- Role: housing of a robot's swivelling drive. It turns freely round an upright shaft, holds the wheel axle and carries the robot's nose.
- Datum: swivel axis; heights from the underside of the fixed ABS plate above, negative downward. The axle lies along x.
- Shaft: steel, 2.0 diameter, turning inside.
- Crown gear on the shaft: radius 7.2, hub top at −4.1, hub 5 across.
- Axle: 2.0 steel, centre at −10.9 with the robot's weight on it, 267 rpm, fitted from below with its wheels on. Wheel hubs start 9.8 either side.
- Pinion on the axle: tip radius 4.9, x from 4.9 to 7.6.
- Cap from below, meeting at −13.6, with two 2.2 screws at (−6.3, 9.5) and (6.3, −9.5).
- Opening round it: radius 18.9.
- Load: 3 N up from the wheels. Dust and hair.
- 200,000 per year.

The axle arrives with its wheels on, so closed holes are out. The carrier is a box open below, 19.2 × 25, with a notch in each side wall. The notches are 2.2 wide, flared at the mouth and rounded at the top, where the robot's weight holds the axle. The width leaves 0.2 to each wheel hub.

Three faces slide here, on shaft, axle and plate, so I choose acetal, which needs little grease. A raised ring on the roof, 10 to 12.4 across, takes most of the thrust: 3 N on 42 mm² is 0.07 MPa. Its small radius also keeps swivel friction low, at about 0.2 × 3 × 5.6 = 3.4 mN m.

The 1.3 roof alone would let the box tilt on the shaft, so a hub above and below it makes the 2.2 bore 3.9 long. The lower hub face stays 0.15 above the crown gear and hangs on it when the robot is lifted. It is injection moulded; the core forms the notches.

The model, in build123d:

```python
"""Turret carrier. Origin on the floor, on the swivel axis; the underside of the fixed plate lies at z = 20."""

from functools import cache
from math import radians, tan
from build123d import *

DRAFT, CORE_DRAFT = 1.0, 0.6
PLAY = 0.2
SHAFT_D = 2.0
RUN_D = SHAFT_D + PLAY
PILOT_D = 1.7
BOSS_D = 4.4
PLATE_Z = 20.0
PINION_TEETH = 12
CROWN_MODULE = 0.7
CROWN_HUB = 1.7
TYRE_D = 18.0
AXLE_Z = TYRE_D / 2
CARRIER_SIZE = (19.2, 25.0)
CARRIER_Z0 = 6.4
CARRIER_Z1 = 18.2
CAP_SCREWS = [(-6.3, 9.5), (6.3, -9.5)]
CROWN_Z = AXLE_Z + (RUN_D - SHAFT_D) / 2 + CROWN_MODULE * (PINION_TEETH / 2 + 1) + PLAY  # the mesh is set for the axle at the top of its notches, under the robot's weight
ADD = Mode.ADD
CUT = Mode.SUBTRACT
ON_FLOOR = (Align.CENTER, Align.CENTER, Align.MIN)
ORIGIN = [(0, 0)]


def rects(w, h, at=ORIGIN, r=0):
    with BuildSketch() as s:
        with Locations(*at):
            RectangleRounded(w, h, r) if r else Rectangle(w, h)
    return s.sketch


def span(x0, x1, y0, y1, r=0):
    return rects(x1 - x0, y1 - y0, [((x0 + x1) / 2, (y0 + y1) / 2)], r)


def outline(*points):
    """A closed outline. (x, y) is a corner, (x, y, r) a rounded one, [x, y] a point that an arc passes between its neighbours."""
    with BuildSketch() as s:
        with BuildLine():
            corners = [k for k, p in enumerate(points) if isinstance(p, tuple)]
            for a, b in zip(corners, corners[1:] + corners[:1]):
                via = points[(a + 1) % len(points)]
                ThreePointArc(points[a][:2], tuple(via), points[b][:2]) if isinstance(via, list) else Line(points[a][:2], points[b][:2])
        make_face()
        for x, y, r in [p for p in points if len(p) == 3]:
            fillet(s.vertices().sort_by_distance((x, y, 0))[0], r)
    return s.sketch


def prism(sketch, z0, z1, mode=ADD, draft=DRAFT, plane=Plane.XY):
    """Extrudes a sketch from z0 to z1; it narrows by the draft on the way."""
    solids = []
    for face in sketch.faces():
        solid = Solid.extrude(face, (0, 0, z1 - z0))
        if draft:
            sides = [f for f in solid.faces() if abs(f.normal_at().Z) < 0.5]
            solid = solid.draft(sides, Plane.XY if z1 > z0 else -Plane.XY, draft)
        solids.append(plane.location * Pos(0, 0, z0) * solid)
    add(solids, mode=mode)


def pins(at, d, z0, z1, mode=ADD, draft=0.0):
    """Round bosses or holes, d across at z0, narrowing by the draft toward z1."""
    h = abs(z1 - z0)
    with Locations(*[Pos(x, y, z0) * Rot(0 if z1 > z0 else 180, 0, 0) for x, y in at]):
        if draft:
            Cone(d / 2, d / 2 - h * tan(radians(draft)), h, align=ON_FLOOR, mode=mode)
        else:
            Cylinder(d / 2, h, align=ON_FLOOR, mode=mode)


def spin(profile, at=ORIGIN, mode=ADD):
    """Revolves a (radius, height) outline about upright axes."""
    solid = Solid.revolve(Plane.XZ * profile.face(), 360, Axis.Z)
    add([Pos(x, y) * solid for x, y in at], mode=mode)


def pilots(at, z0, z1, d=PILOT_D):
    """Cored holes for thread-forming screws, with a lead-in."""
    way, mouth = 1 if z1 > z0 else -1, d / 2 + 0.03
    spin(outline((0, z0), (mouth + 0.25, z0), (mouth, z0 + 0.3 * way), (mouth - abs(z1 - z0) * tan(radians(CORE_DRAFT)), z1), (0, z1)), at, CUT)


def bore(d, z0, z1, lead=0.25):
    """A bore on the axis, with a lead-in at both ends."""
    spin(outline((0, z0), (d / 2 + lead, z0), (d / 2, z0 + lead), (d / 2, z1 - lead), (d / 2 + lead, z1), (0, z1)), mode=CUT)


@cache
def make_turret_carrier():
    w, h = CARRIER_SIZE
    roof, top = CARRIER_Z1 - 1.3, PLATE_Z - 0.05
    with BuildPart() as p:
        prism(rects(w, h, r=2.5), CARRIER_Z0, CARRIER_Z1)
        prism(rects(w - 2.6, h - 2.6, r=1.2), CARRIER_Z0, roof, CUT)
        pins(CAP_SCREWS, BOSS_D + 0.2, roof + 0.5, CARRIER_Z0, draft=CORE_DRAFT)
        pilots(CAP_SCREWS, CARRIER_Z0, roof - 1)
        # Hub on the centre shaft, and the thrust ring that carries the robot's nose
        pins(ORIGIN, 5, roof, CROWN_Z + CROWN_HUB + 0.15)
        pins(ORIGIN, 5, CARRIER_Z1, top)
        spin(span(5, 6.2, CARRIER_Z1, top))
        bore(RUN_D, CROWN_Z + CROWN_HUB + 0.15, top)
        r = RUN_D / 2
        prism(outline((-r - 0.2, CARRIER_Z0), (r + 0.2, CARRIER_Z0), (r, AXLE_Z), [0, AXLE_Z + r], (-r, AXLE_Z)), -w, w, CUT, 0, Plane.YZ)
    return p.part


result = make_turret_carrier()
```
